Six of these guides place a plastic wafer cassette on an aluminium table, each touching one straight wall, foot or crossbar. Every guide sits on two M3 threads, 14 mm apart, in a table 6 mm thick; its contact face is nominally 11 mm from their line, and must shift by 3 mm either way to suit other cassettes. An operator lowers the 3 kg cassette by hand and may push it sideways with 20 N. A cassette set down the wrong way round lands on top of four guides, and must then stay clear of a switch that stands 1.5 mm above the table. No guide may scratch the cassette or gather static near the wafers. The yearly need is 720.

Acetal slides on a plastic cassette without scratching it, and I order a grade that bleeds off static. One shape serves all six places, so 720 a year come from one milling job, without a mould.

The block is 26 × 20 × 8 mm. Its long front face touches the cassette, and a 3 mm chamfer along the top edge guides it in. Two slots let the block move 3.25 mm either way. They are counterbored 3.7 mm deep, so that washer and M3 cap head end just below the top and a misplaced cassette rests on plastic. The head's slot starts 4 mm behind the front face, clear of the chamfer.

At 8 mm high, the block holds a reversed cassette well above the 1.5 mm switch. An M3 × 10 screw reaches 5.2 mm into the table's thread and doesn't come out below.

CAD program (CadQuery, mm):

```python
"""Cassette locator."""

import cadquery as cq

CLEAR = {2.5: 2.9, 3: 3.4, 4: 4.5, 5: 5.5}

LOCATOR_L = 26
LOCATOR_W = 20
LOCATOR_H = 8
LOCATOR_SLOPE = 3
LOCATOR_PITCH = 14
LOCATOR_SCREW_Y, LOCATOR_SLIDE = 11, 6.5  # set to the cassette in use: crossbars to 12.7, open sides of 200 to 212, feet of 172 to 184

width = CLEAR[3]
counterbore = (7.5, 3.7)  # diameter, depth

part = (
    cq.Workplane("XY")
    .box(LOCATOR_L, LOCATOR_W, LOCATOR_H, centered=(True, False, False))
    .faces(">Z").edges("<Y").chamfer(LOCATOR_SLOPE)  # guides the cassette in
)

# locator screws
screws = cq.Workplane("XY", origin=(0, LOCATOR_SCREW_Y, LOCATOR_H)).rarray(LOCATOR_PITCH, 1, 2, 1)
part = (
    part
    .cut(screws.slot2D(LOCATOR_SLIDE + width, width, 90).extrude(-LOCATOR_H))
    .cut(screws.slot2D(LOCATOR_SLIDE + counterbore[0], counterbore[0], 90).extrude(-counterbore[1]))
) if False else (
    part
    .copyWorkplane(cq.Workplane("XY", origin=(0, LOCATOR_SCREW_Y, LOCATOR_H)))
    .rarray(LOCATOR_PITCH, 1, 2, 1)
    .slot2D(LOCATOR_SLIDE + width, width, 90)
    .cutBlind(-LOCATOR_H)
    .copyWorkplane(cq.Workplane("XY", origin=(0, LOCATOR_SCREW_Y, LOCATOR_H)))
    .rarray(LOCATOR_PITCH, 1, 2, 1)
    .slot2D(LOCATOR_SLIDE + counterbore[0], counterbore[0], 90)
    .cutBlind(-counterbore[1])
)

result = part
```
